Please design the piece that closes the underside of the right front arm of a small quadcopter and stands it on the ground, 34.8 mm below that underside. Datum: hinge axis and arm underside, x along the beam.

The arm is a channel, open below, 6 mm wide inside its rim. It runs from the hinge to a knee at (11, 7), then along y = 7 to a motor cup at (74, 7), bore 15 mm and 5.6 mm deep, with a 0.5 mm radius round its floor. Inward of x = 24 to 20 its underside rises by 3.7 mm. Wires pass round the hinge at radius 5 to 6.3 mm and need covering. Keep 5 mm clear of the hinge axis.

The arm has screw bosses at (28, 6.4) and (61.5, 6.4), faces 2.4 mm up, and a 2.3 mm hole at (6.5, 2.7). A light window, 17.6 x 3.4 mm, looks down at x = 44.75. The motor needs air.

A landing on one leg brings 5 N upward. Quantity: 100,000 a year.

Cover and leg are one ABS injection moulding, so the landing load crosses no joint before it reaches the cup. A 1.2 mm plate follows the channel with 0.1 mm of play. It steps up with the arm's root and ends in a wing that closes the wires' groove.

The leg is hollow, with 1 mm walls and a closed foot. It tapers from 10.7 x 7.4 to 6.5 x 5 mm, which also frees it from the core. At the foot the walls have about 18 mm², so 5 N gives 0.3 MPa; moulding sets the wall, not this load.

Above the leg a ring-shaped spigot, 14.8 mm across, stands in the cup and takes the leg's side loads off the screws. A flat on it keeps the gate's stub clear of the bore. Two sunk screw holes hold the plate, and a peg in the 2.3 mm hole locates the inner end. A slot lets the window through, and two openings beside the leg let air to the motor.

CAD program (build123d, mm):

```python
"""Front cover A."""

import functools
import math
from build123d import *

ADD, CUT, KEEP = Mode.ADD, Mode.SUBTRACT, Mode.INTERSECT
WALL, DRAFT = 1.0, 0.8
COVE = WALL / 2  # radius round the floor of the arm's cup, which the spigot's chamfer clears
SIDES = (-1, 1)


def polar(r, angle, about=(0, 0)):
    return about[0] + r * math.cos(math.radians(angle)), about[1] + r * math.sin(math.radians(angle))


def lean(height, draft=DRAFT):
    return abs(height) * math.tan(math.radians(draft))


SHELL_CLEAR = 1.6
SHELL_SINK = 3.0
ARM_CLEAR = 1.4
ARM_SINK = 2.5
ARM_L = 74
ARM_W = 8
ARM_JOG = 7
KNEE_X = 11
ROOT_TURN = math.degrees(math.atan2(ARM_JOG, KNEE_X))
ROOT_Z, CRANK_X0, CRANK_X1 = 3.7, 20, 24
EYE_D = 9.8
EYE_Z = 5.2
GROOVE_R1 = 6.3
GROOVE_WALL = 0.9
GROOVE_IN = 62
GROOVE_OUT = 112
CUP_D, MOTOR_Z, CUP_VENT = 17, 6.6, (0.2, 2.6, 4, 5.6)
WINDOW_X0 = 35
WINDOW_X1 = 54.5
SLOT_W = 3.4
SLOT_L = 17.6
WINDOW_X = (WINDOW_X0 + WINDOW_X1) / 2
COVER_T, COVER_PLAY, COVER_BOSS_Z = 1.2, 0.1, 2.4
GATE_FLAT = CUP_D / 2 - WALL - 0.6  # a flat on the cover's spigot keeps the stub of its gate off the cup
BEAM_SCREWS = [(x, ARM_JOG - 0.6) for x in (28, 61.5)]
CORE_D = 2.2
ROOT_CORES = [(6.9, -1.2), (10.4, -1.45)]
FRONT = dict(x=-28, y=21, z=34.8, heading=114, fold=114)
REAR = dict(x=35.5, y=20.5, z=14.3, heading=61, fold=117.5)
DETENT_T = 0.8
BUMP_H = 0.6
BUMP_R = 4.6
NOTCH_H = 0.55
FLANK_ANGLE = 35
NOTCHES = (-28, 93.5)
SPRING_L = 3.94
for hinge in (FRONT, REAR):  # places of the hinge's detent, which this cover does not use; it takes only the front arm's height, z
    lead = (NOTCHES[1] - NOTCHES[0] - hinge["fold"]) / 2
    hinge["bumps"] = NOTCHES[0] + lead
    hinge["washer"] = EYE_Z + NOTCH_H - lean(BUMP_R, lead) * math.tan(math.radians(FLANK_ANGLE)) - BUMP_H - DETENT_T
    hinge["spring"] = hinge["washer"] - SPRING_L
FRONT.update(plug=-35.5, lamp_plug=-29.7, lamp_turn=90)
REAR.update(plug=27, lamp_plug=33.5, lamp_turn=270)


def box(x0, x1, y0, y1, r=0):
    return [(x0, y0, r), (x1, y0, r), (x1, y1, r), (x0, y1, r)]


def sided(points, side):
    return [(p[0], side * p[1], *p[2:]) for p in points]


def inset(points, by):
    """An outline of corners (x, y) or (x, y, radius), moved inward."""
    spots = [Vector(*p[:2]) for p in points]
    way = math.copysign(1, sum(a.cross(b).Z for a, b in zip(spots, spots[1:] + spots[:1])))
    out = []
    for k, p in enumerate(spots):
        u, v = (p - spots[k - 1]).normalized(), (spots[(k + 1) % len(spots)] - p).normalized()
        q = p + Vector(-u.Y - v.Y, u.X + v.X) * (way * by / (1 + u.dot(v)))
        r = points[k][2] if len(points[k]) > 2 else 0
        out.append((q.X, q.Y, r and max(r - by * math.copysign(1, way * u.cross(v).Z), 0.1)))
    return out


def sketch(points, plane):
    with BuildSketch(plane) as s:
        with BuildLine():
            Polyline(*[p[:2] for p in points], close=True)
        make_face()
        for p in points:
            if len(p) > 2 and p[2]:
                fillet(s.vertices().sort_by_distance(p[:2])[0], p[2])
    return s.sketch


def pad(points, z0, z1, draft=DRAFT, mode=ADD, on=Plane.XY):
    """The outline at z0, drawn to z1 and narrowing on the way."""
    if draft:
        return loft([sketch(points, on.offset(z0)), sketch(inset(points, math.copysign(lean(z1 - z0, draft), draft)), on.offset(z1))], ruled=True, mode=mode)
    return extrude(sketch(points, on.offset(z0)), z1 - z0, dir=on.z_dir, mode=mode)


def peg(at, d, z0, z1, draft=DRAFT, mode=ADD, on=Plane.XY, tip=None):
    """A round of diameter d at z0, narrowing toward z1."""
    tip = d - 2 * lean(z1 - z0, draft) if tip is None else tip
    plane = Plane(on.from_local_coords((*at, z0)), x_dir=on.x_dir, z_dir=on.z_dir * math.copysign(1, z1 - z0))
    return add(Solid.make_cylinder(d / 2, abs(z1 - z0), plane) if tip == d else Solid.make_cone(d / 2, tip / 2, abs(z1 - z0), plane), mode=mode)


def sunk_hole(at, z0, seat, z1, sink=SHELL_SINK, clear=SHELL_CLEAR, on=Plane.XY):
    peg(at, sink, seat, z0, -0.6, CUT, on)
    peg(at, clear, seat, z1, 0, CUT, on)


def turned(points, angle, about=(0, 0), side=1):
    c, s = math.cos(math.radians(angle)), math.sin(math.radians(angle))
    return [(about[0] + p[0] * c - p[1] * s, side * (about[1] + p[0] * s + p[1] * c), *p[2:]) for p in points]


ALONG_Y = Plane.XZ  # sketches in (x, z); the offset runs toward -y


def beam_outline():
    half, mitre = ARM_W / 2, ARM_W / 2 * math.tan(math.radians(ROOT_TURN / 2))
    return [polar(half, ROOT_TURN - 90), (KNEE_X + mitre, ARM_JOG - half), (ARM_L, ARM_JOG - half), (ARM_L, ARM_JOG + half), (KNEE_X - mitre, ARM_JOG + half), polar(half, ROOT_TURN + 90)]


def under_crank(lift=0):
    """What lies beneath the raised root of an arm, seen from the side."""
    shift = lift * 0.4
    return [(-10, -2), (CRANK_X1 + shift, -2), (CRANK_X1 + shift, lift), (CRANK_X0 + shift, ROOT_Z + lift), (-10, ROOT_Z + lift)]


def window_slot(play=0):
    return box(WINDOW_X - SLOT_L / 2 - play, WINDOW_X + SLOT_L / 2 + play, ARM_JOG - SLOT_W / 2 - play, ARM_JOG + SLOT_W / 2 + play, 1.5 + play)


CUP = (ARM_L, ARM_JOG)
FRONT_LEG = box(-4.3, 6.4, -3.7, 3.7, 1.8), box(-0.8, 5.7, -2.5, 2.5, 1.6)  # sections at the top and at the tip, about the motor's axis


def groove_mouth(r, y):
    """Where a side of the wires' groove, which runs round the post at radius r, meets the line y beside the root's axis."""
    return (r - y * math.sin(math.radians(GROOVE_IN))) / math.cos(math.radians(GROOVE_IN)), y


def groove_outline(r, y, overrun=0.3):
    """All between the post and that side of the groove."""
    bend, end = (GROOVE_OUT - GROOVE_IN) / 2, polar(overrun, GROOVE_OUT + 90)
    return turned([end, (groove_mouth(r, y)[0], 0), groove_mouth(r, y), (*polar(r / math.cos(math.radians(bend)), GROOVE_IN + bend), r), polar(r, GROOVE_OUT, end)], ROOT_TURN)


def arm_cover(top, tip, height):
    """The underside of an arm, with a wing that closes the wires' groove and a leg under the cup."""
    with BuildPart() as cover:
        with BuildPart():
            pad(inset(beam_outline(), WALL + COVER_PLAY), 0, EYE_Z, 0.6)
            pad(under_crank(), -20, 10, 0, CUT, ALONG_Y)
            pad([(-10, 9), *under_crank(COVER_T)[:1:-1], (90, COVER_T), (90, 9)], -20, 10, 0, CUT, ALONG_Y)
        pad(groove_outline(GROOVE_R1 + GROOVE_WALL, ARM_W / 2), ROOT_Z, ROOT_Z + COVER_T, 0)
        peg((0, 0), EYE_D + 0.4, 0, EYE_Z, 0, CUT)
        peg(turned(ROOT_CORES, ROOT_TURN)[0], CORE_D, ROOT_Z + COVER_T, EYE_Z + 1.2, 3)  # a peg in the spine locates the inner end
        with BuildPart() as spigot:  # it stands in the cup and takes the leg's loads
            peg(CUP, CUP_D - 2 * (WALL + COVER_PLAY), 0, MOTOR_Z - WALL)
            chamfer(spigot.edges().group_by(Axis.Z)[-1], COVE - COVER_PLAY)
            pad(turned(box(-CUP_D, GATE_FLAT, -CUP_D, CUP_D), 0, CUP), 0, MOTOR_Z, mode=KEEP)
        with BuildPart(mode=CUT):
            peg(CUP, CUP_D - 4 * WALL - 3 * COVER_PLAY, MOTOR_Z - WALL, COVER_T)
            pad(turned(box(-CUP_D, GATE_FLAT - WALL - COVER_PLAY, -CUP_D, CUP_D), 0, CUP), MOTOR_Z, 0, mode=KEEP)
        for at in BEAM_SCREWS:
            peg(at, 4.35, 0, COVER_BOSS_Z)
        pad(window_slot(0.1), -1, COVER_T + 1, 0, CUT)
        top, tip = (turned(s, 0, CUP) for s in (top, tip))
        loft([sketch(top, Plane.XY), sketch(tip, Plane.XY.offset(-height))], ruled=True)
        loft([sketch(inset(top, WALL), Plane.XY.offset(COVER_T)), sketch(inset(tip, WALL), Plane.XY.offset(COVER_T - height))], ruled=True, mode=CUT)
        for s in SIDES:  # vents under the motor
            pad(turned(sided(box(*CUP_VENT), s), 0, CUP), 0, COVER_T, 0, CUT)
        for at in BEAM_SCREWS:
            sunk_hole(at, 0, 1.3, COVER_BOSS_Z, ARM_SINK, ARM_CLEAR)
    return cover.part


@functools.cache
def make_front_cover_a():
    return arm_cover(*FRONT_LEG, FRONT["z"])


result = make_front_cover_a()
```
